At the left end of the gantry's bridge, this part holds the idler of the head's drive belt and stops the head if it overruns.

Datum: the beam's top face, on its centre line under the idler's axis. "In" is toward the bridge's middle.

- Beam: 40 mm wide, ending 26 mm out. Four M4 screws come down through it, 2 mm out and 24 mm in, each 13 mm before and behind the centre line. Their heads are 7 mm across.
- Idler: axis horizontal, 39 mm up, on an M5 bolt; its sleeve ends 10 mm behind the centre line. It needs 3 mm of adjustment each way. The belt pulls it inward with up to 180 N, and its lower run passes 28.6 mm up.
- Buffer: 12 mm across, its seat 26 mm in, 3 mm before the centre line and 19.5 mm up. The head pushes it outward with 440 N.
- Cover: screwed on at the outer side, 26.6 mm out, 6 mm behind the centre line and 3 mm up. Stay within 60 mm of height and 34 mm behind the centre line.

We make 300 machines a year.

Belt and buffer both load this mount, so foot, post and buffer lug are milled from one block of 6061. No tooling is needed for 300 a year.

The foot is 6 mm thick and is clamped by the beam's own four screws. Its outer edge has room for the cover's M3 thread.

The post is 44.6 mm wide and 8 mm thick and stands behind the idler, 0.5 mm clear of the nearest screw head. That leaves 17 - 10 = 7 mm between the idler's sleeve and the post, which a spacer ring on the bolt fills, 20 mm across and 7 mm thick. The belt pulls 21 mm in front of its middle and twists it with 180 x 21 = 3,780 N mm, which gives about 4.5 N/mm². The idler's bolt sits in a slot 5.5 mm high with 6 mm of travel. An M3 set screw from the inner side pushes the bolt outward and so tensions the belt.

The lug is as wide as the buffer, 12 mm, and 7 mm thick. At its root it sees 440 N x 13.5 mm / 98 mm³ = 61 N/mm². It ends 26 mm up, 2.6 mm under the belt.

The part in CadQuery (millimetres):

```python
"""X idler mount. The brief's datum lies at (-315, 0, 84); x runs in, y to the rear and z up."""

import cadquery as cq

SIDES = (-1, 1)
PITCH = {2: 0.4, 2.5: 0.45, 3: 0.5, 4: 0.7, 5: 0.8, 6: 1}
CLEARANCE = {2: 2.4, 2.5: 2.9, 3: 3.4, 4: 4.5, 5: 5.5}
BLOCK_HOLES = [(a * 13, b * 13) for a in SIDES for b in SIDES]
NEMA23_W = 57
Y_RAIL_X = 304
X_BEAM_H1 = 84
X_BEAM_X = 341
X_BEAM_W = 40
TENSION_TRAVEL = 3
X_STOP_X = 289
X_STOP_T = 7
X_STOP_Y = (-9, 3)
X_STOP_H = 110
END_FOOT_H, END_Y0, END_Y1, X_PULLEY_X, X_BELT_H = 90, 17, 25, 315, 123
SADDLE_SCREW_D, SADDLE_SCREW_LENGTH = 4, 30
X_IDLER_SCREW_D = 5
X_TENSION_SCREW_D = 3
COVER_WALL = 2
IDLER_POST_X, END_X = -297, 341.6
HOOD_SCREW_D, HOOD_SCREW_LENGTH = 3, 6
HOOD_SCREW_SEAT = (-(END_X + COVER_WALL + 0.25), 6, 87)


def end_foot():
    """The foot of a mount at the bridge's end, with the lug for its buffer; its cover is screwed to its outer edge."""
    inner, front = X_PULLEY_X - NEMA23_W / 2, -X_BEAM_W / 2
    foot = (
        cq.Workplane("XY", origin=(0, 0, X_BEAM_H1))
        .polyline([(-inner, front), (-X_BEAM_X, front), (-END_X, 0), (-END_X, END_Y1), (-inner, END_Y1)])
        .close()
        .extrude(END_FOOT_H - X_BEAM_H1)
    )
    lug = cq.Workplane("XY", origin=(-X_STOP_X - X_STOP_T, X_STOP_Y[0], END_FOOT_H)).box(
        X_STOP_T, X_STOP_Y[1] - X_STOP_Y[0], X_STOP_H - END_FOOT_H, centered=False
    )
    return foot.union(lug)


def make_x_idler_mount():
    post = cq.Workplane("XY", origin=(-END_X, END_Y0, END_FOOT_H)).box(
        IDLER_POST_X + END_X, END_Y1 - END_Y0, X_BELT_H + 14 - END_FOOT_H, centered=False
    )
    idler_slot = (
        cq.Workplane("XZ", origin=(-X_PULLEY_X, END_Y1, X_BELT_H))
        .slot2D(2 * TENSION_TRAVEL + CLEARANCE[X_IDLER_SCREW_D], CLEARANCE[X_IDLER_SCREW_D])
        .extrude(END_Y1 - END_Y0)
    )
    tension_hole = (
        cq.Workplane("YZ", origin=(IDLER_POST_X, (END_Y0 + END_Y1) / 2, X_BELT_H))
        .circle(X_TENSION_SCREW_D / 2)
        .extrude(-(X_PULLEY_X + IDLER_POST_X))
    )
    saddle_holes = (
        cq.Workplane("XY", origin=(-Y_RAIL_X, 0, END_FOOT_H))
        .pushPoints(BLOCK_HOLES)
        .circle(CLEARANCE[SADDLE_SCREW_D] / 2)
        .extrude(-SADDLE_SCREW_LENGTH)
    )
    hood_hole = (
        cq.Workplane("YZ", origin=HOOD_SCREW_SEAT)
        .circle(HOOD_SCREW_D / 2)
        .extrude(HOOD_SCREW_LENGTH + 3 * PITCH[HOOD_SCREW_D])
    )
    return (
        end_foot()
        .union(post)
        .cut(idler_slot)
        .cut(tension_hole)
        .cut(saddle_holes)
        .cut(hood_hole)
    )


result = make_x_idler_mount()
```
